After the coils of a 400 V motor are wound, every slot must be shut toward the rotor and its two neighbouring coils kept apart. The slot lies between teeth at 30° pitch in a stack 90 mm long; its lining has two 0.5 mm lips with their upper faces 27.3 mm from the axis, measured along each tooth, and a 2.5 mm gap between them, side walls 4 mm from each tooth's centreline, and a floor at 39.5 mm. The coils start at 27.85 mm and leave a 2.3 mm lane, there is 9 mm of room beyond each end of the stack, the winding may reach 130 °C, and 120,000 are needed yearly.

One T-shaped polyester profile does both jobs and can be pushed in from the end. The foot is 0.5 mm thick, which fits between lips and coils with 0.05 mm to spare. It is bent in the middle, so each half lies flat on its lip, and it overlaps each lip by about 1.7 mm; the gap to the rotor is then closed for loose wire.

The web is 0.8 mm thick in the 2.3 mm lane, which leaves 0.75 mm a side for wires that don't lie perfectly. It stops 0.2 mm short of the lining's floor. I cut the profile to 100 mm, so 5 mm stands out at each end and still parts the coils where they begin to turn round the teeth.

CAD program (FreeCAD, mm):

```python
"""Slot wedge."""

import math
import FreeCAD as App
import Part
from FreeCAD import Vector

STACK_L = 90
SLOTS = 12
TOOTH_W = 7
SHOE = 26.8
SLOT_FLOOR = 40
SLOT_PITCH = 360 / SLOTS
LINER_T = 0.5
WEDGE_FOOT_T, WEDGE_WEB_T, WEDGE_CUFF = 0.5, 0.8, 5  # its foot laps both lips and shuts the slot; its web parts the two coils


def turned(x, y, angle):
    v = App.Rotation(Vector(0, 0, 1), angle).multVec(Vector(x, y, 0))
    return v.x, v.y


def outline(points):
    """A closed outline through (x, y), or (x, y, corner radius)."""
    corners = [Vector(p[0], p[1], 0) for p in points]
    bends = []
    for i, corner in enumerate(corners):
        r = points[i][2] if len(points[i]) > 2 else 0
        back = (corners[i - 1] - corner).normalize()
        ahead = (corners[(i + 1) % len(corners)] - corner).normalize()
        half = back.getAngle(ahead) / 2
        setback = r / math.tan(half)
        middle = corner + (back + ahead).normalize() * (r / math.sin(half) - r)
        bends.append((corner + back * setback, middle, corner + ahead * setback, r))

    edges = []
    for i, (start, middle, end, r) in enumerate(bends):
        edges.append(Part.LineSegment(bends[i - 1][2], start).toShape())
        if r > 0:
            edges.append(Part.Arc(start, middle, end).toShape())
    return Part.Face(Part.Wire(edges))


def beside_tooth(along, across):
    """A point of the slot on the x axis, measured along and across the tooth below it."""
    return turned(along, across, -SLOT_PITCH / 2)


def wedge_section():
    """A foot that lies on the liner's lips, and a web that ends just short of the liner's floor."""
    half, web = math.radians(SLOT_PITCH / 2), WEDGE_WEB_T / 2
    under, over, edge = SHOE + LINER_T, SHOE + LINER_T + WEDGE_FOOT_T, TOOTH_W / 2 + LINER_T + 0.15
    root, tip = (over - web * math.sin(half)) / math.cos(half), (SLOT_FLOOR - LINER_T) / math.cos(half) - 0.2
    lower = [(*beside_tooth(under, edge), 0.2), (*beside_tooth(over, edge), 0.2), (root, -web, 0.3), (tip, -web, 0.3)]
    return [(under / math.cos(half), 0), *lower, *[(x, -y, r) for x, y, r in reversed(lower)]]


wedge = outline(wedge_section()).extrude(Vector(0, 0, STACK_L + 2 * WEDGE_CUFF))

result = wedge
Part.show(result)
```
